Water for the mop of a cleaning robot runs along a shallow channel to four nozzles. We need the lid for that channel, which also takes in the water.

Datum: the middle of the channel, at the top of its rim. The channel is 106 mm long and 4 mm wide with round ends. Its rim is ABS, 1.5 mm wide and 1.2 mm high above the plate that carries it, and ends in a pointed ridge 0.8 mm wide and 0.4 mm high, whose tip is the datum level. A bought hose elbow comes in from above, 50 mm left of the middle. It has a 3 mm spigot, 3 mm long, below a square body of 4.6 mm. Free height above the datum is 8 mm, and 8 mm to each side of the middle line.

The pump gives up to 0.1 bar. The joint is never opened again and must not leak. 100,000 a year.

At 0.1 bar on 106 × 4 mm the water lifts the lid with about 4 N, so strength is no issue; tightness over a long, narrow joint is. The ridge on the rim is made for an ultrasonic weld, so I choose the rim's own material, ABS, and mould the lid flat.

The plate is 111.8 x 9.8 mm and 1.4 mm thick. It covers the rim completely and gives the welding tool a flat face to press on. Only the elbow's boss stands 1.6 mm above that face, and partly over the ridge, so the tool needs a pocket 1.6 mm deep there, whose floor presses on the boss.

A skirt, 1.25 mm wide and 0.7 mm deep, hangs round the outside of the rim with 0.15 mm of play. It centres the lid before the weld, and catches melt that is pressed outward.

For the elbow, a boss of 6 mm diameter raises the hole to the full 3 mm of the spigot. The hole is 3.1 mm wide, which leaves a film of room for glue, and the elbow's square body comes to rest on the boss.

The part in build123d (millimetres):

```python
"""Channel cap, drawn where it sits in the robot: the brief's datum lies at (-5, -83, 13.7), z up."""

import math
from build123d import *

DRAFT = 0.7
FLOOR_TOP = 12.5
CHANNEL_Y = -83
NOZZLES_X = (-45, -15, 15, 45)
ELBOW_X = -55
CHANNEL_Z = FLOOR_TOP + 1.2


def discs(diameter, *places):
    with BuildSketch() as sketch:
        with Locations(*(places or [(0, 0)])):
            Circle(diameter / 2)
    return sketch.sketch


def oval(length, width, at=(0, 0), angle=0):
    with BuildSketch() as sketch:
        with Locations(at):
            SlotOverall(length, width, rotation=angle)
    return sketch.sketch


def drafted(sketches, start, end, draft=DRAFT, on=Plane.XY):
    """Sketches extruded from one level to another, narrowing by the draft on the way."""
    way, bodies = math.copysign(1, end - start), []
    for sketch in sketches if isinstance(sketches, list) else [sketches]:
        for face in sketch.faces():
            body = extrude(face, abs(end - start), dir=(0, 0, way), mode=Mode.PRIVATE).solid()
            if draft:
                sides = [f for f in body.faces() if abs(f.normal_at().Z) < 0.01]
                body = body.draft(sides, Plane((0, 0, 0), z_dir=(0, 0, way)), draft)
            bodies.append(on.location * Pos(0, 0, start) * body)
    return bodies


def rise(sketches, start, end, draft=DRAFT, on=Plane.XY):
    """Adds a wall, rib or boss that grows from start to end."""
    add(drafted(sketches, start, end, draft, on))


def sink(sketches, start, end, draft=DRAFT, on=Plane.XY):
    """Cuts a pocket that is open at start and ends at end."""
    add(drafted(sketches, start, end, draft, on), mode=Mode.SUBTRACT)


def bore(diameter, places, start, end, on=Plane.XY):
    sink(discs(diameter, *places), start, end, 0, on)


def channel_outline(grow=0):
    return oval(NOZZLES_X[-1] - ELBOW_X + 6 + 2 * grow, 4 + 2 * grow, ((NOZZLES_X[-1] + ELBOW_X) / 2, CHANNEL_Y))


z = CHANNEL_Z
with BuildPart() as cap:
    rise(channel_outline(2.9), z, z + 1.4, 0)
    rise(channel_outline(2.9) - channel_outline(1.65), z, z - 0.7, 0)
    rise(discs(6, (ELBOW_X, CHANNEL_Y)), z + 1.4, z + 3, 0)
    bore(3.1, [(ELBOW_X, CHANNEL_Y)], z, z + 3)

result = cap.part
```
